Tools bolt to a painting robot here.

Datum: the tool face, on the last axis. Angles run anticlockwise from one of the M6 threads, seen from the drive side.
- Tool side, to ISO 9409-1-40-4-M6: spigot 50 h8, 6 mm long; recess 25 H7, clear for 6 mm; four M6 threads on a 40 mm circle; a 6 mm pin hole on it at 45°.
- Drive side: a gearhead output 44 mm across, its face 14 mm behind the datum, with six M4 threads 10 mm deep on a 17 mm circle, the first at 0°, and a loose hole for a 4 mm pin on a 34 mm circle at 225°. The gearhead's fixed nose begins 18 mm behind the datum and must not be touched; it has a zero notch, 4 mm wide, at 90°.
- Peak torque 33 N m; tool 6 kg.
- The joint's zero position must be visible from outside.
- Solvent, and frequent wiping; tools come and go.
- 300 a year.

Solvent and tool changes would soon spoil paint on these fits, so I leave the part bare, in stainless 303, which turns and taps well.

The disc is 56 mm across and 17 mm deep. A 44 mm bore, 3 mm deep, centres it on the gearhead's output, and its rim stops 1 mm short of the fixed nose. The M4 screws go in from the tool side, at the bottom of the 25 mm recess. That is 10.5 mm deep, so over the 4 mm heads 6.5 mm stay free for a tool's boss, and 3.5 mm of steel lies under them.

At 6.5 kN each and a friction of 0.12 the six screws hold 6 × 6,500 × 0.12 × 0.0085 = 40 N m, against 33. That margin is thin, so a 4 mm dowel is pressed in as well; it also clocks the flange. A 4 mm notch in the rim marks zero.

CAD program (build123d, mm):

```python
"""Tool flange. ISO 9409-1-40-4-M6. The origin is on the last axis, 110 mm behind the tool face, which looks along -z."""

import math
from typing import NamedTuple
from build123d import *

HAND_LENGTH = 110
LEAD_IN = 0.5
PITCH = {3: 0.5, 4: 0.7, 5: 0.8, 6: 1, 8: 1.25, 10: 1.5, 12: 1.75, 32: 1.5}
TAP_DRILL = {3: 2.5, 4: 3.3, 5: 4.2, 6: 5, 8: 6.8, 10: 8.5, 12: 10.2, 32: 30.5}
CLEAR = {3: 3.4, 4: 4.5, 5: 5.5, 6: 6.6, 8: 9, 10: 11, 12: 14}
COUNTERBORE = {3: 6, 4: 8, 5: 10, 6: 11, 8: 14, 10: 18}
PILOT_PLAY = 0.04  # a spigot is this much under its H7 bore
PRESS = 0.02
SLIP = 0.05  # a dowel's loose hole is this much over it
MARK = 4  # width and length of the zero notch: one blade drops into it and the gearhead nose's when the joint stands at zero
CENTRE = ((0, 0),)
UP = (Align.CENTER, Align.CENTER, Align.MIN)
CUT = Mode.SUBTRACT


def sin(a):
    return math.sin(math.radians(a))


def cos(a):
    return math.cos(math.radians(a))


def tan(a):
    return math.tan(math.radians(a))


def ring(pcd, count, start=0, about=(0, 0)):
    """Points on a bolt circle."""
    return [(about[0] + pcd / 2 * cos(start + k * 360 / count), about[1] + pcd / 2 * sin(start + k * 360 / count)) for k in range(count)]


class Seam(NamedTuple):
    """A set of screws along an axis: their heads bear at seat, they enter the thread at mouth."""
    axis: str
    m: int
    length: int
    seat: float
    mouth: float
    at: list

    @property
    def way(self):
        return 1 if self.seat > self.mouth else -1

    @property
    def floor(self):
        """Where the full thread ends, two pitches past the screw's tip."""
        return self.seat - self.way * (self.length + 2 * PITCH[self.m])


class Pins(NamedTuple):
    """Dowels across a joint's face: pressed into the piece on the side tight (1 or -1), loose in the other."""
    axis: str
    d: int
    length: int
    face: float
    tight: int
    at: list

    def hole(self, pressed):
        """Its diameter, and where it ends."""
        return self.d + (-PRESS if pressed else SLIP), self.face + self.tight * (1 if pressed else -1) * (self.length / 2 + 1)


J6_OUTPUT = 44
J6_Z = (-36, -76, -92, -96)
TOOL_D, TOOL_TOP = 56, -93
TOOL_SPIGOT, TOOL_RECESS, TOOL_PIN = (50, 6), (25, 10.5), 6  # ISO 9409-1-40-4-M6: 50 h8 by 6, and 25 H7, clear for 6 over the screws' heads
POST_PLATE_T = 8
POST_TOP_Z = -HAND_LENGTH - POST_PLATE_T
J6_OUTPUT_SCREWS = Seam("z", 4, 12, TOOL_RECESS[1] - HAND_LENGTH, J6_Z[3], ring(17, 6))
TOOL_SCREWS = Seam("z", 6, 16, POST_TOP_Z, -HAND_LENGTH, ring(40, 4))
TOOL_PIN_AT = ring(40, 1, 45)
CLOCK_PIN = (4, 10)
J6_PINS = Pins("z", *CLOCK_PIN, J6_Z[3], -1, ring(34, 1, 225))


def spot(axis, h, p=(0, 0)):
    """The point h along an axis; p gives the other two coordinates, in the order x, y, z."""
    return Vector({"x": (h, *p), "y": (p[0], h, p[1]), "z": (*p, h)}[axis])


def facing(axis, h, way=1, p=(0, 0)):
    """A place at that point whose z looks along the axis, and whose x is the first of the other two."""
    return Location(Plane(spot(axis, h, p), x_dir=spot(axis, 0, (1, 0)), z_dir=spot(axis, way)))


def level(axis, h):
    """A sketch plane across the axis whose u and v are the other two coordinates."""
    return Plane(facing(axis, h, -1 if axis == "y" else 1))


def outline(plane, points):
    """A closed sketch through points (u, v) or (u, v, corner radius)."""
    if sum(p[0] * q[1] - p[1] * q[0] for p, q in zip(points, points[1:] + points[:1])) < 0:
        points = points[::-1]
    with BuildSketch() as sketch:
        Polygon(*[p[:2] for p in points], align=None)
        for u, v, *radius in points:
            if radius and radius[0]:
                fillet(sketch.vertices().sort_by_distance((u, v, 0))[0], radius[0])
    return plane * sketch.sketch.face()


def barrel(axis, d, a, b, at=CENTRE, mode=Mode.ADD):
    with Locations(*[facing(axis, min(a, b), 1, p) for p in at]):
        Cylinder(d / 2, abs(b - a), align=UP, mode=mode)


def turned(axis, profile, at=CENTRE, mode=Mode.ADD):
    """A profile of (radius, place along the axis[, corner radius]) revolved about each point."""
    with BuildPart(mode=Mode.PRIVATE) as one:
        revolve(outline(Plane.XZ, profile), Axis.Z)
    with Locations(*[facing(axis, 0, 1, p) for p in at]):
        add(one.part, mode=mode)


def seat(axis, d, mouth, floor, at=CENTRE):
    """A bore with a lead-in at its mouth."""
    out = 1 if mouth > floor else -1
    turned(axis, [(0, floor), (d / 2, floor), (d / 2, mouth - out * LEAD_IN), (d / 2 + LEAD_IN, mouth), (0, mouth)], at, CUT)


def tap(axis, m, mouth, floor, at, through=False):
    """Tapped holes; a blind one is drilled two pitches deeper and ends in the drill's point."""
    if through:
        return barrel(axis, m, mouth, floor, at, CUT)
    out, r = 1 if mouth > floor else -1, TAP_DRILL[m] / 2
    end = floor - out * 2 * PITCH[m]
    turned(axis, [(0, mouth), (m / 2, mouth), (m / 2, floor), (r, floor), (r, end), (0, end - out * r * tan(20))], at, CUT)


def tapped(seam, through=None):
    tap(seam.axis, seam.m, seam.mouth, seam.floor if through is None else through, seam.at, through is not None)


def drilled(seam, sunk_from=None):
    """Clearance holes for a seam, counterbored from a face if one is given."""
    barrel(seam.axis, CLEAR[seam.m], seam.seat, seam.mouth, seam.at, CUT)
    if sunk_from is not None:
        barrel(seam.axis, COUNTERBORE[seam.m], sunk_from, seam.seat, seam.at, CUT)


def pinned(pins, pressed):
    d, floor = pins.hole(pressed)
    seat(pins.axis, d, pins.face, floor, pins.at)


def zero_notch(axis, a, b, inner, outer):
    """A slot from a to b along the axis, whose cutter runs in from the point outer to the point inner."""
    middle, way = (Vector(inner) + Vector(outer)) / 2, Vector(outer) - Vector(inner)
    with BuildSketch(level(axis, a)) as slot, Locations(middle):
        SlotCenterToCenter(way.length, MARK, math.degrees(math.atan2(way.Y, way.X)))
    extrude(slot.sketch, abs(b - a), dir=spot(axis, b - a).normalized(), mode=CUT)


TOOL_MARK = [(0, TOOL_D / 2 + k) for k in (0, MARK)]

face, r, spigot, step = -HAND_LENGTH, TOOL_D / 2, (TOOL_SPIGOT[0] - PILOT_PLAY) / 2, TOOL_SPIGOT[1] - HAND_LENGTH
with BuildPart() as flange:
    turned("z", [(0, face), (spigot - LEAD_IN, face), (spigot, face + LEAD_IN), (spigot, step), (r - LEAD_IN, step), (r, step + LEAD_IN), (r, TOOL_TOP - LEAD_IN), (r - LEAD_IN, TOOL_TOP), (0, TOOL_TOP)])
    seat("z", J6_OUTPUT, TOOL_TOP, J6_Z[3])
    seat("z", TOOL_RECESS[0], face, J6_OUTPUT_SCREWS.seat)
    drilled(J6_OUTPUT_SCREWS)
    tapped(TOOL_SCREWS, TOOL_TOP)
    barrel("z", TOOL_PIN, face, TOOL_TOP, TOOL_PIN_AT, CUT)
    pinned(J6_PINS, True)
    zero_notch("z", TOOL_TOP, TOOL_TOP - MARK, *TOOL_MARK)

result = flange.part
```
